Gas enters a throw-away drying cartridge through its bottom cap, which a spring also pushes on.

- Tube: 29.8 mm bore. Its end is rolled under the cap to 27 mm across, and a bead rolled above grips the other face. The rolling is set to suit a cap up to 3 mm thick.
- Spring, central underneath: 12 mm outside, 1 mm wire, 19 N when squeezed to 7 mm long. It must stay on the cartridge when the vessel is opened.
- Above the cap: a flat mesh screen, 28.5 mm across, carrying felt and beads.
- Gas: at least 80 mm² of opening, spread round the bed and not covered by the spring or the rolled edge.
- The vessel's floor lies 7 mm below the cap's underside.

Holding the spring and letting gas past it are the two jobs here. A central pilot, 10.4 mm across, takes the spring's 10 mm end coil with 0.4 mm of grip. Its tip tapers to 9 mm so that the coil starts easily. At 2.5 mm long it stays well clear of the vessel's floor.

Eight 4 mm holes on a 20 mm circle give 100 mm². They stand nearly 2 mm outside the spring and 1.5 mm inside the rolled edge, so neither covers them.

The disc is 1.5 mm thick and 29.65 mm across, an easy fit in the tube. Its lower edge has a 0.4 mm radius to match the bend of the rolled tube. The top is flat to carry the screen. I turn it from aluminium 6061-T6 bar, drill the holes on the mill and tumble off the burrs.

The model, in build123d:

```python
"""Lower cap. Origin: the face that the spring pushes on."""

from build123d import *

EDGE = 0.4  # broken edges, and the radius at turned shoulders
CAP_D = 29.65
DISC_T = 1.5  # lower cap
PILOT_D, PILOT_TIP_D, PILOT_L, PILOT_LEAD = 10.4, 9, 2.5, 1.5  # grips the spring's end coil by 0.4
VENTS, VENT_D, VENT_CIRCLE = 8, 4, 20


def half(*corners):
    """The half section of a turned piece, from (diameter, height) corners."""
    return [(d / 2, z) for d, z in corners]


def at(sketch, *corners):
    """A half section's vertices at those (diameter, height) corners."""
    return [sketch.vertices().sort_by_distance((r, z, 0))[0] for r, z in half(*corners)]


with BuildPart() as cap:
    with BuildSketch(Plane.XZ) as section:
        Polygon(*half((0, -PILOT_L), (PILOT_TIP_D, -PILOT_L), (PILOT_D, PILOT_LEAD - PILOT_L), (PILOT_D, 0),
                      (CAP_D, 0), (CAP_D, DISC_T), (0, DISC_T)), align=None)
        fillet(at(section, (CAP_D, 0)), EDGE)
    revolve()
    with PolarLocations(VENT_CIRCLE / 2, VENTS):
        Hole(VENT_D / 2)

result = cap.part
```
